- Braces the beam behind a driverless tractor's foam bumper. There are two on each tractor, 80 a year.
- Datum: the tractor's front plate, and the underside of the beam's folded steel shelf.
- Shelf: 4 thick, runs 100 forward from the front plate. Its bend at the plate has an outer radius of 8.
- Upright back plate of the bumper: starts 100 ahead of the front plate and reaches from 8 above the datum to 96 below it.
- Front plate: reaches 121 below the datum. The beam is bolted to it and must come off, so nothing may be joined to the plate below the shelf.
- Load: running into a wall gives about 10 kN in all, pushing rearward 44 below the datum.
- Outdoors, low over the road.

The hit lands 44 mm below the shelf and would fold the back plate under. The direct answer is a strut: an upright plate under the shelf, welded to the shelf and the back plate, whose rear edge only rests against the front plate. It carries the push straight through, and the beam still unbolts.

Each gusset takes about 5 kN. Its smallest height is 61 mm, at the front, and with 4 mm of thickness the mean stress is 5,000 / 244 = 20 MPa. The lower edge falls to 81 mm at the front plate, which spreads the force there.

The upper rear corner is cut off by 10 x 10 mm and clears the shelf's 8 mm bend. The material is S235, as thick as the shelf it is welded to. The laser cuts it as a plain outline, and it is powder-coated with the beam.

The part in build123d (millimetres):

```python
"""Bumper gusset, drawn lying flat: x runs forward, y up and z across the tractor.

The front plate's face is at x = 1330, the shelf's underside at y = 251.
"""

from functools import cache
from build123d import *

FRAME_END = 1330
BUMPER_Y = 1430
BUMPER_Z = (155, 259)
CARRIER_T = 4


def outline(*points):
    """A sketch through (u, v) corners; a third number rounds that corner."""
    if sum(p[0] * q[1] - q[0] * p[1] for p, q in zip(points, points[1:] + points[:1])) < 0:
        points = points[::-1]
    with BuildSketch() as sketch:
        Polygon(*[p[:2] for p in points], align=None)
        for radius in {p[2] for p in points if len(p) > 2}:
            near = [Vector(*p[:2]) for p in points if p[2:] == (radius,)]
            fillet([v for v in sketch.vertices() if any((Vector(v) - p).length < 1e-4 for p in near)], radius)
    return sketch.sketch


def pad(sketch, z0, z1, on=Plane.XY, mode=Mode.ADD):
    """Extrudes a sketch from z0 to z1 above a plane."""
    extrude(on.offset(z0) * sketch, z1 - z0, dir=on.z_dir, mode=mode)


CARRIER_Z = BUMPER_Z[1] - 4


@cache
def make_bumper_gusset():
    z = CARRIER_Z - CARRIER_T
    with BuildPart() as gusset:
        pad(outline((FRAME_END, z - 10), (FRAME_END + 10, z), (BUMPER_Y, z), (BUMPER_Y, 190), (FRAME_END, 170)), 0, CARRIER_T)
    return gusset.part


result = make_bumper_gusset()
```
